- A pair of male contacts that brings 48 V DC on to a driver board; each board has two such pairs, so 3,000 pairs a year.
- Datum: the board's upper face. The board is 1.6 mm thick, with two 1.8 mm holes 5 mm apart, to be soldered from below.
- An insulating housing surrounds the pair: 10.7 mm high, with 2 mm passages up to 4.2 mm and an open cup above.
- The plug's sleeves have 2 mm bores and enter the cup. They are pulled off and pushed on by hand during repairs.
- Nothing live may stand out of the cup.
- Current: 15 A continuous, 30 A peak.

Fifteen amperes through a small pin calls for a good conductor that also springs a little and solders well. Hard-drawn brass does all three, and a round pin is quickly turned from bar, knurled and then slit.

Each pin is 2 mm across, to fill its passage and meet the sleeve. It ends 9.9 mm above the board, 0.8 mm below the housing's rim, so a finger or a tool laid across the cup does not touch it. The tip is rounded 0.6 mm to find the sleeve.

Only the pins hold the housing down. A plain 2 mm pin just slides in a 2 mm passage, so a plug that is pulled off could take the housing with it and leave live pins bare. Each pin therefore has a knurl 2.1 mm across, from 1 to 3 mm above the board, which is pressed into the passage from below and bites 0.05 mm into its wall.

Two crossed slits, 0.25 mm wide and 4 mm deep, part the tip into four fingers. These press outward in the sleeve and keep contact through repeated plugging. Left 2 mm across in a 2 mm bore, they wouldn't press at all, so they are spread after slitting to 2.05 mm across, and the sleeve bends each one in by 0.025 mm. The housing's passage bends them just as far while the pin is pressed in, and hard-drawn brass springs back from both. About 2.2 mm² of brass remains in the four fingers, or 15 / 2.2 = 6.8 A/mm².

The tail is 1.7 mm across, an easy fit in the 1.8 mm hole, with much the same section as the slit part. It stands 1 mm out below the board for the solder, and the step above it sets the pin's height.

The model, in build123d:

```python
"""Power contacts."""

from build123d import *

DRIVER_T = 1.6
POWER_BODY = (10.2, 5.2, 10.7)  # Amass XT30UPB-M
POWER_PITCH = 5
POWER_PIN_HOLE = 1.8
UP = (Align.CENTER, Align.CENTER, Align.MIN)
DOWN = (Align.CENTER, Align.CENTER, Align.MAX)

top = POWER_BODY[2] - 0.8
with BuildPart() as pins:
    with GridLocations(POWER_PITCH, 0, 2, 1):
        Cylinder(1, top - 4, align=UP)
        with Locations((0, 0, top - 4)):  # fingers of hard-drawn brass, spread after slitting: 2.05 across where the rounding starts
            Cone(1, 1.03, 4, align=UP)
        with Locations((0, 0, 1)):  # knurl that grips the housing, drawn plain over its crests
            Cylinder(1.05, 2, align=UP)
    fillet(pins.edges().group_by(Axis.Z)[-1], 0.6)
    with GridLocations(POWER_PITCH, 0, 2, 1):
        Cylinder(POWER_PIN_HOLE / 2 - 0.05, DRIVER_T + 1, align=DOWN)
        with Locations(*[Location((0, 0, top), turn) for turn in (0, 90)]):  # split crosswise, to spring
            Box(0.25, 2.2, 4, align=DOWN, mode=Mode.SUBTRACT)

result = pins.part
```
